- The filling of a quadcopter's arm. It holds two 0.3 mm aluminium skins apart; they are bonded on above and below, follow its outline, and run on over the motor seat to the arm's tip.
- r is measured from the vehicle's centre, y from the arm's middle.
- The arm starts at r = 45, where up to 24 mm of width is free. At r = 140 it butts against a motor seat 15 mm wide.
- A 1.5 mm upright rib enters the root on the middle line, as far as r = 54.
- Sleeves 5 mm in diameter stand at r = 53, y = ±6.5, and take the root screws' clamping.
- A motor controller hangs below, from r = 71 to 131, on 12 mm wide tape from r = 79 to 123.
- Thrust is 3.8 N upward at r = 170. With the root held to r = 60, the tip may rise 0.5 mm.
- The arm lies in the propeller's downwash, so width costs lift.
- 40 needed a year; every gram counts.

The skins do the bending work and the core sets their distance. At 6.4 mm thick and 15 mm wide the skins give 7.2 × 10⁶ N mm², and the tip rises 0.23 mm. A 3.2 mm core would let it rise about 0.86 mm.

Cedar is light, at under 4 g a piece, bonds well and comes as sheet. It is routed with the grain along the arm, and its edges are sealed with paint.

The width stays at 15 mm along the span. That matches the motor seat and holds the controller's tape with little area in the downwash. At the root it grows to 23 mm, because two 5.1 mm holes for the sleeves and a 1.7 mm slot for the rib lie side by side there. A 10 mm taper with 10 mm radii joins the two widths, so the skins have no sharp corner where the bending is high.

The part in build123d (millimetres):

```python
"""Arm core."""

from build123d import *

REACH = 170
GLUE = 0.1
CORE_T = 6.4
ARM_W, ARM_BLEND = 15, 25
ROOT_R, ROOT_END, ROOT_W, ROOT_TAPER = 45, 61, 23, 10
ROOT_SCREW_R, ROOT_SCREW_Y = 53, 6.5
CRUSH_D = 5
PAD_R, SEAT_START = 18, 140
RIB_T = 1.5
SLOT_PLAY = 0.2
RIB_WAIST_R = 54


def arm_outline():
    with BuildSketch() as plan:
        Polygon((ROOT_R, -ROOT_W / 2), (ROOT_END, -ROOT_W / 2), (ROOT_END + ROOT_TAPER, -ARM_W / 2), (REACH, -ARM_W / 2),
                (REACH, ARM_W / 2), (ROOT_END + ROOT_TAPER, ARM_W / 2), (ROOT_END, ROOT_W / 2), (ROOT_R, ROOT_W / 2), align=None)
        with Locations((REACH, 0)):
            Circle(PAD_R)
        fillet(plan.vertices().filter_by(lambda v: SEAT_START < v.X < REACH), ARM_BLEND)
        fillet(plan.vertices().filter_by_position(Axis.X, ROOT_END, ROOT_END + ROOT_TAPER), ROOT_TAPER)
        fillet(plan.vertices().group_by(Axis.X)[0], 2)
    return plan.sketch


with BuildPart() as core:
    with BuildSketch():
        add(arm_outline())
        Rectangle(2 * SEAT_START, 2 * ROOT_W, mode=Mode.INTERSECT)
        SlotCenterToCenter(2 * RIB_WAIST_R, RIB_T + SLOT_PLAY, mode=Mode.SUBTRACT)
        with Locations((ROOT_SCREW_R, ROOT_SCREW_Y), (ROOT_SCREW_R, -ROOT_SCREW_Y)):
            Circle((CRUSH_D + GLUE) / 2, mode=Mode.SUBTRACT)
    extrude(amount=CORE_T)

result = core.part
```
